Two parallel camshafts raise the load of a pallet shuttle, and we want one part for both. Positions are from mid-length, positive to the front. All hubs have a 30 mm bore and an 8 mm keyway, and the cams take their timing from it. Cams sit at 275 to 295 and 395 to 415 mm on both sides, the outer ones held from the ends. A spur wheel's hub covers 18 to 94 mm, a chain sprocket's -115 to -65 and a stop's -234 to -186. Bearings lie at ±383 mm, and at -154 and 176 on one shaft or -176 and 154 on the other. The spur wheel pushes with 5.4 kN in normal lifting and 10.4 kN in a stall, when 600 N m run from it to the stop. The shaft itself may not stand out past the outer cams. That makes 300 shafts a year.

Every hub and bearing has the same bore, so the shaft can be plain 30 mm bar, ground as bought, sawn to 830 mm; only keyways and end threads are cut. Hubs and bearings slide on from either end.

The spur wheel bends it most. Taken as a simple beam on bearings 330 mm apart, 5.4 kN gives about 430 N m, or 250 MPa on the 26 mm left under a keyway. In a stall that rises to about 490 MPa, with up to 174 MPa of shear. So the bar is tempered 42CrMo4 and not mild steel, which would yield.

All keyways lie on one line, 4 mm deep, which times the cams. Both shafts have the keyways for spur wheel and stop, though only one uses them; that keeps them alike. The outer cams end flush with the shaft, so their keyways run out through its ends, and an M8 thread in each end takes a screw and washer.

The model, in CadQuery:

```python
"""Lift shaft."""

import cadquery as cq

B6206 = (30, 62, 16)
LIP = 3
KEY_W = 8
KEY_SINK = 4
SHORT_KEY = 18
SPROCKET_KEY = 45
DRIVE_KEY = 70
CHAIN_12B = dict(rows=(-9.73, 9.73), tooth=10.8, long=50)
LIFT_D = 30
CAM_W = 20
BULKHEAD_Y = 372
SPACER_W = 4
LIFT_BEARING_Y = BULKHEAD_Y + LIP
STRIP_CAM_Y = 275  # the inner cams; the beam that they lift, borne here and evenly loaded, stays level at its guide posts within 0.001
WHEEL_CAM_Y = LIFT_BEARING_Y + B6206[2] + SPACER_W
LIFT_HALF = WHEEL_CAM_Y + CAM_W
LIFT_CHAIN_Y = 80
STRIP_POST = (49, 165)
PEDESTAL_T = 40
DOG_W = 48
DOG_Y = STRIP_POST[1] + PEDESTAL_T / 2 + 1
SPUR_W = 32
SPUR_Y = -50
SPUR_HUB_L = 76
PITCH = {8: 1.25}
LEAD_IN = 0.5
UP = (0, 0, 1)
RIGHT = (1, 0, 0)
SIDES = (-1, 1)


def shaft_keyway(d, z, long):
    return cq.Workplane(cq.Plane((d / 2 - KEY_SINK, 0, z), UP, RIGHT)).slot2D(long, KEY_W).extrude(d)


def tapped_hole(d, z, depth):
    """A blind tapped hole in the shaft's end at z, with its tap drill running on past the thread."""
    inward = -1 if z > 0 else 1
    end = cq.Workplane("XY", origin=(0, 0, z))
    thread = end.circle(d / 2).extrude(inward * depth)
    core = end.circle(d / 2 - PITCH[d] / 2).extrude(inward * (depth + 2 * PITCH[d]), combine=False)
    return thread.union(core)


DUPLEX_GAP = CHAIN_12B["rows"][1] - CHAIN_12B["rows"][0]
LIFT_SPROCKET_AT = -LIFT_CHAIN_Y + (DUPLEX_GAP + CHAIN_12B["tooth"] - CHAIN_12B["long"]) / 2
SPUR_KEY_AT, DOG_KEY_AT = SPUR_HUB_L / 2 - SPUR_Y - SPUR_W, -DOG_Y - DOG_W / 2
CAM_KEYS = [(s * (STRIP_CAM_Y + CAM_W / 2), SHORT_KEY) for s in SIDES]
OPEN_KEYWAYS = [(s * LIFT_HALF, 2 * CAM_W) for s in SIDES]
LIFT_KEYS = [(LIFT_SPROCKET_AT, SPROCKET_KEY), (SPUR_KEY_AT, DRIVE_KEY), (DOG_KEY_AT, SPROCKET_KEY), *CAM_KEYS, *OPEN_KEYWAYS]

shaft = cq.Workplane("XY").cylinder(2 * LIFT_HALF, LIFT_D / 2).edges("%CIRCLE").chamfer(LEAD_IN)
for z, long in LIFT_KEYS:
    shaft = shaft.cut(shaft_keyway(LIFT_D, z, long))
for s in SIDES:
    shaft = shaft.cut(tapped_hole(8, s * LIFT_HALF, 16))

result = shaft
```
